Each drive wheel of a 70 kg floor robot hangs on a trailing arm that a spring presses down. Datum: the axle's centre, arm level.

- Pivot: a 10 mm pin, 95 mm ahead and 14 mm up, in a fork 27.4 mm wide. Two flanged plain bearings, 12 mm outside, 9 mm deep, flanges 1 mm.
- Axle: 16 mm, with a flat 6 mm below centre. It is fitted from below and mustn't turn under 10 N·m. The wheel's middle is 39.5 mm outboard of the arm's.
- A fixed upright post, 8 mm thick, stands 46 mm behind the axle. Its head, 86 mm up, seats a spring 20 mm across and 60 mm long when fitted.
- Stops: a buffer's top 2 mm below the datum, and the post's shoulder 41 mm above.
- Wheel travel: about 11 mm down, 10 mm up.
- Worst wheel load: 343 N. Wet floors. 600 a year.

The axle goes in from below, so the arm has a 16 mm bore opened downward. Its underside ends 5.7 mm below centre, 0.3 mm short of the axle's flat. A cap on two M6 screws therefore bears on the flat, clamps the axle and stops it turning.

The tail lies 16 to 26 mm above the axle. Its top seats the spring at 60 mm, leaves 15 mm to the shoulder and 18 mm to the buffer, and so gives the travel. The tail's hole is 12 mm wide and 0.5 mm behind the post's axis, because its top edge moves 1.9 mm forward at full rise.

The offset wheel twists the arm with 343 × 39.5 = 13.5 N·m. Over bearings 17 mm apart that is about 800 N each, and 60 N of direct load makes it 9 MPa on 10 × 10 mm. So the arm fills the fork, 25 mm wide; the metal is lightly loaded.

It is milled from 6061-T6 bar in two set-ups. 600 a year don't pay for a casting tool.

The model, in FreeCAD:

```python
"""Wheel arm. About the axle's middle. The cap bears on the axle's flat and stands a little off the arm, so that it clamps."""

import math

import FreeCAD as App
import Part
from FreeCAD import Vector

UP = Vector(0, 0, 1)
LEFT = Vector(1, 0, 0)
SIDES = (1, -1)
AXLE_D = 16
AXLE_FLAT = 6
ARM_W = 25
ARM_PIVOT = (-95, 14)
ARM_TAIL = (16, 26)
POST_AT = 46
CLAMP_GAP = 0.3
CAP_SCREW = 17
TAIL_HOLE = 12
PIVOT_SEAT = 11.97


def outline(points):
    """A face in the YZ plane through round corners (y, z, radius)."""
    corners = [Vector(0, y, z) for y, z, radius in points]
    arcs = []
    for i, (y, z, radius) in enumerate(points):
        corner = corners[i]
        back = (corners[i - 1] - corner).normalize()
        ahead = (corners[(i + 1) % len(corners)] - corner).normalize()
        half = back.getAngle(ahead) / 2
        reach = radius / math.tan(half)
        middle = corner + (back + ahead).normalize() * (radius / math.sin(half) - radius)
        arcs.append((corner + back * reach, middle, corner + ahead * reach))
    edges = []
    for i, (start, middle, end) in enumerate(arcs):
        edges.append(Part.LineSegment(arcs[i - 1][2], start).toShape())
        edges.append(Part.Arc(start, middle, end).toShape())
    return Part.Face(Part.Wire(edges))


def across(face, x0, x1):
    """A face in the YZ plane, extruded from x0 to x1."""
    return face.translated(Vector(x0, 0, 0)).extrude(Vector(x1 - x0, 0, 0))


def holes(points, way, d, depth):
    return [Part.makeCylinder(d / 2, depth, Vector(*p), way) for p in points]


(py, pz), (tail_low, tail_top), low = ARM_PIVOT, ARM_TAIL, CLAMP_GAP - AXLE_FLAT
arm = across(outline([
    (py - 12, pz - 12, 11),
    (-34, pz - 12, 6),
    (-26, low, 3),
    (26, low, 3),
    (31, tail_low, 6),
    (POST_AT + 14, tail_low, 3),
    (POST_AT + 14, tail_top, 3),
    (py - 12, tail_top, 11),
]), -ARM_W / 2, ARM_W / 2)

# The axle's seat, open at the bottom
r = AXLE_D / 2
seat = Part.Face(Part.Wire([
    Part.LineSegment(Vector(0, -r, low), Vector(0, -r, 0)).toShape(),
    Part.Arc(Vector(0, -r, 0), Vector(0, 0, r), Vector(0, r, 0)).toShape(),
    Part.LineSegment(Vector(0, r, 0), Vector(0, r, low)).toShape(),
    Part.LineSegment(Vector(0, r, low), Vector(0, -r, low)).toShape(),
]))

cuts = [across(seat, -ARM_W / 2, ARM_W / 2)]
cuts += holes([(-ARM_W / 2, py, pz)], LEFT, PIVOT_SEAT, ARM_W)
cuts += holes([(0, side * CAP_SCREW, low) for side in SIDES], UP, 6, 16)
cuts += holes([(0, POST_AT + 0.5, 0)], UP, TAIL_HOLE, 30)
for tool in cuts:
    arm = arm.cut(tool)

result = arm.removeSplitter()
Part.show(result)
```
